Hollow output shaft of an air-driven swivel head, turning 180° back and forth. Heights are from the pistons' plane.

- Two racks, module 1.25, 20°, 18 mm wide and centred on that plane, with pitch lines 20 mm from the axis on opposite sides. 684 N each, and 1.8 kN on one when stopping.
- Bearings: 45 mm bore from −25.5 to −18.5, 35 mm bore from 17 to 27. A 0.5 mm shim and a 35 × 1.5 circlip lie above the second. Below it a spacer, 40 mm outside, stands on the end of the teeth from 10 to 17 and stops its inner ring.
- Nine seals for a 30 mm shaft from 35 to 87. Between them eight air rings, the first at 38.25, pitch 6.5. Under the lower bearing a wiper for a 50 mm shaft, from −29.5 to −25.5.
- Tool carrier: 50 mm bore with its floor at −35; two M6 screws and two 6 mm dowels on a 17.5 mm radius; eight air holes on a 10.5 mm radius, one for each ring.
- An 11 mm cable tube, necked to 10 mm beyond 110 mm, enters from the carrier's end.

Axial load 1,500 N, air 8 bar, 400 a year.

Teeth, seals and bearings all run on this one shaft, so I make it of 16MnCr5: turned, drilled, hobbed, case-hardened, then ground on the running diameters.

The racks fix 32 teeth. The neck below them is 36 mm and the journal above 35 mm. Both are smaller than the 36.9 mm root, so the hob can run out on either side, if it is no more than 40 mm across. The 45 mm journal starts 12.5 mm below the teeth; at that radius a 40 mm hob at full depth reaches 12.1 mm, but a 50 mm one reaches 13.7 mm and would cut the journal.

Eight 5 mm channels run the full 131 mm. Drilled from both ends they need only about 66 mm each, and M6 plugs close the top beyond the last seal. The channels leave 3.0 mm between neighbours, 2.4 mm to the tube's bore and 2.0 mm to the spindle's surface. Locally it is less: 1.5 mm outside the plugs' threads, narrowing to 0.9 mm at the chamfered end, and 1.2 mm beside the seat of the tube's O-ring, still ample for 8 bar.

Each channel has one 2.5 mm feed hole at its own ring. The holes are countersunk, because the seals slide over them in assembly.

The 50 mm hub makes a shoulder under the lower bearing for upward thrust; the circlip takes the pull. The central bore is stepped to trap the tube.

CAD program (CadQuery, mm):

```python
"""Pinion."""

import math
import cadquery as cq

RUNNING_GAP = 1.5
HOUSING_T = 59
MODULE, TEETH, PRESSURE_ANGLE, BACKLASH = 1.25, 32, 20, 0.06
PITCH_R = MODULE * TEETH / 2
RACK_PITCH = math.pi * MODULE
GEAR_Z = (-6, 10)
OUTPUT_BEARING, OUTPUT_BEARING_Z = (45, 58, 7), -25.5  # 61809: bore, outside, width
REAR_BEARING, REAR_BEARING_Z = (35, 55, 10), 17  # 61907
SHIM_T, CIRCLIP_T, CIRCLIP_GROOVE, CIRCLIP_SLOT = 0.5, 1.5, 33, 1.6  # DIN 988 and DIN 471
HUB_D, PILOT_DEPTH, NECK_D, SPINDLE_D = 50, 4, 36, 30
JOURNAL_END, PINION_END = 32, 96  # the channels' plugs lie beyond the last seal's hardened track
HUB_BOLT_R, DOWEL_L = 17.5, 14
CHANNELS, CHANNEL_R, CHANNEL_D, FEED_D = 8, 10.5, 5, 2.5
FIRST_RING, RING_PITCH = 38.25, 6.5  # ring grooves of the feed-through
TUBE_D = 11
TUBE_NECK_D = 10
TUBE_SHOULDER = 110
TUBE_PLAY = 0.5  # the acetal grows 0.4 more than the pinion at 60 C
RING_SEAT, TUBE_RING_D = 0.8, 13.6  # O-rings of 1 between hub and carrier: depth of their seats; the seat round the tube
FIT = 0.02
JOURNAL_OVER = 0.01
TOP = HOUSING_T / 2
SIDES = (-1, 1)
RIGHT = cq.Location((0, 0, 0), (0, 90, 0))
DOWN = cq.Location((0, 0, 0), (180, 0, 0))
CARRIER_TOP = -TOP - RUNNING_GAP
HUB_Z = CARRIER_TOP - PILOT_DEPTH
TIP_R, ROOT_R = PITCH_R + MODULE, PITCH_R - 1.25 * MODULE
SLEEVE_Z = REAR_BEARING_Z + REAR_BEARING[2]
CIRCLIP_Z = SLEEVE_Z + SHIM_T
RING_LEVELS = [FIRST_RING + k * RING_PITCH for k in range(CHANNELS)]
CHANNEL_ANGLES = [(k + 0.5) * 360 / CHANNELS for k in range(CHANNELS)]
CHANNEL_SPOTS = [(CHANNEL_R * math.cos(math.radians(a)), CHANNEL_R * math.sin(math.radians(a))) for a in CHANNEL_ANGLES]

POINT = math.tan(math.radians(20))  # height of a 140 degree drill point over its radius


def revolved(outline):
    """A solid of revolution about z from points (radius, height)."""
    return cq.Workplane("XZ").polyline(outline).close().revolve(360, (0, 0, 0), (0, 1, 0))


def bore_shape(
    d,  # of the drill, reamer or boring head
    depth,  # of the full diameter
    lead=0.3,  # chamfer at the mouth
    thread=(),  # major diameter, pitch, depth
    flat=False,  # a flat floor in place of the drill's point
):
    steps = [step for step in (thread[::2], (d, depth)) if step]
    outline, level = [(0, 0), (steps[0][0] / 2 + lead, 0)], lead
    for step_d, step_depth in steps:
        outline += [(step_d / 2, -level), (step_d / 2, -step_depth)]
        level = step_depth
    outline.append((0, -level - (0 if flat else POINT * d / 2)))
    return revolved(list(dict.fromkeys(outline)))


def drill(body, holes):
    """Cuts each named group of holes; a place's z points out of the material."""
    for bore, places in holes.values():
        tool = bore.val()
        body = body.cut(cq.Workplane("XY").pushPoints(places).eachpoint(lambda place: tool.moved(place)))
    return body


OUTPUT_SEAT = OUTPUT_BEARING_Z + OUTPUT_BEARING[2]
PINION_HOLES = {
    # drilled from both ends and plugged, in place of blind gun-drilled holes
    "lower channels": (bore_shape(CHANNEL_D, (PINION_END - HUB_Z) / 2 + 0.05, 0), [cq.Location((*spot, HUB_Z)) * DOWN for spot in CHANNEL_SPOTS]),
    "upper channels": (bore_shape(CHANNEL_D, (PINION_END - HUB_Z) / 2 + 0.05, 0, (6, 1, 7.5)), [cq.Location((*spot, PINION_END)) for spot in CHANNEL_SPOTS]),
    "hub threads": (bore_shape(5, 12.8, thread=(6, 1, 11)), [cq.Location((s * HUB_BOLT_R, 0, HUB_Z)) * DOWN for s in SIDES]),
    "ring seat": (bore_shape(TUBE_RING_D, RING_SEAT, 0, flat=True), [cq.Location((0, 0, HUB_Z)) * DOWN]),  # O-ring 11 x 1, which seals the cable way
    "dowel holes": (bore_shape(6, DOWEL_L / 2 + 0.3), [cq.Location((0, s * HUB_BOLT_R, HUB_Z)) * DOWN for s in SIDES]),  # H7
}
PINION_FEEDS = {
    "feed holes": (
        bore_shape(FEED_D, 4, 0.5),
        [cq.Location((0, 0, 0), (0, 0, a)) * cq.Location((SPINDLE_D / 2, 0, z)) * RIGHT for a, z in zip(CHANNEL_ANGLES, RING_LEVELS)],
    )
}  # countersunk, as the glide rings pass them
TUBE_SEAT_D = TUBE_D + 0.2
TUBE_EXIT_D = TUBE_NECK_D + 0.2


def pinion_outline(stock=0):
    """From the spindle's end down to the hub; stock is left on the faces that are ground."""
    spindle, rear, output, hub = ((SPINDLE_D - FIT) / 2 + stock, (REAR_BEARING[0] + JOURNAL_OVER) / 2 + stock, (OUTPUT_BEARING[0] + JOURNAL_OVER) / 2 + stock, (HUB_D - FIT) / 2 + stock)
    slot = (CIRCLIP_Z + CIRCLIP_T, CIRCLIP_Z + CIRCLIP_T - CIRCLIP_SLOT)
    return [(spindle - 0.6, PINION_END), (spindle, PINION_END - 1.8), (spindle, JOURNAL_END), (rear - 0.5, JOURNAL_END), (rear, JOURNAL_END - 0.5),
            (rear, slot[0]), (CIRCLIP_GROOVE / 2, slot[0]), (CIRCLIP_GROOVE / 2, slot[1]), (rear, slot[1]), (rear, GEAR_Z[1]),
            (TIP_R - 0.6, GEAR_Z[1]), (TIP_R, GEAR_Z[1] - 0.6), (TIP_R, GEAR_Z[0]), (NECK_D / 2, GEAR_Z[0]), (NECK_D / 2, OUTPUT_SEAT),
            (output - 0.5, OUTPUT_SEAT), (output, OUTPUT_SEAT - 0.5), (output, OUTPUT_BEARING_Z), (hub, OUTPUT_BEARING_Z), (hub, HUB_Z + 0.6), (hub - 0.6, HUB_Z)]


def tooth_gap():
    """One involute gap, half a pitch from the x axis."""
    angle = math.radians(PRESSURE_ANGLE)
    base_r = PITCH_R * math.cos(angle)

    def flank(r, side):
        a = math.acos(min(base_r / r, 1))
        half = (RACK_PITCH / 2 + BACKLASH) / (2 * PITCH_R) + math.tan(a) - a - math.tan(angle) + angle
        turn = math.pi / TEETH + side * half
        return (r * math.cos(turn), r * math.sin(turn))

    radii = [base_r + (TIP_R + 0.3 - base_r) * (k / 5) ** 1.5 for k in range(6)]
    return (
        cq.Workplane("XY", origin=(0, 0, GEAR_Z[0]))
        .moveTo(*flank(base_r, -1))
        .spline([flank(r, -1) for r in radii[1:]], includeCurrent=True)
        .lineTo(*flank(radii[-1], 1))
        .spline([flank(r, 1) for r in radii[-2::-1]], includeCurrent=True)
        .lineTo(*flank(ROOT_R, 1))
        .lineTo(*flank(ROOT_R, -1))
        .close()
        .extrude(GEAR_Z[1] - GEAR_Z[0])
    )


gap = tooth_gap().val()
tube_end = HUB_Z + TUBE_SHOULDER + TUBE_PLAY
bore = [(TUBE_SEAT_D / 2, HUB_Z), (TUBE_SEAT_D / 2, tube_end), (TUBE_EXIT_D / 2, tube_end + POINT * (TUBE_SEAT_D - TUBE_EXIT_D) / 2),
        (TUBE_EXIT_D / 2, PINION_END - 1.73), (TUBE_EXIT_D / 2 + 1, PINION_END)]
pinion = revolved(pinion_outline() + bore)
pinion = pinion.cut(cq.Workplane("XY").polarArray(0, 0, 360, TEETH).eachpoint(lambda place: gap.moved(place)))
pinion = drill(pinion, PINION_HOLES)
pinion = drill(pinion, PINION_FEEDS)

result = pinion
```
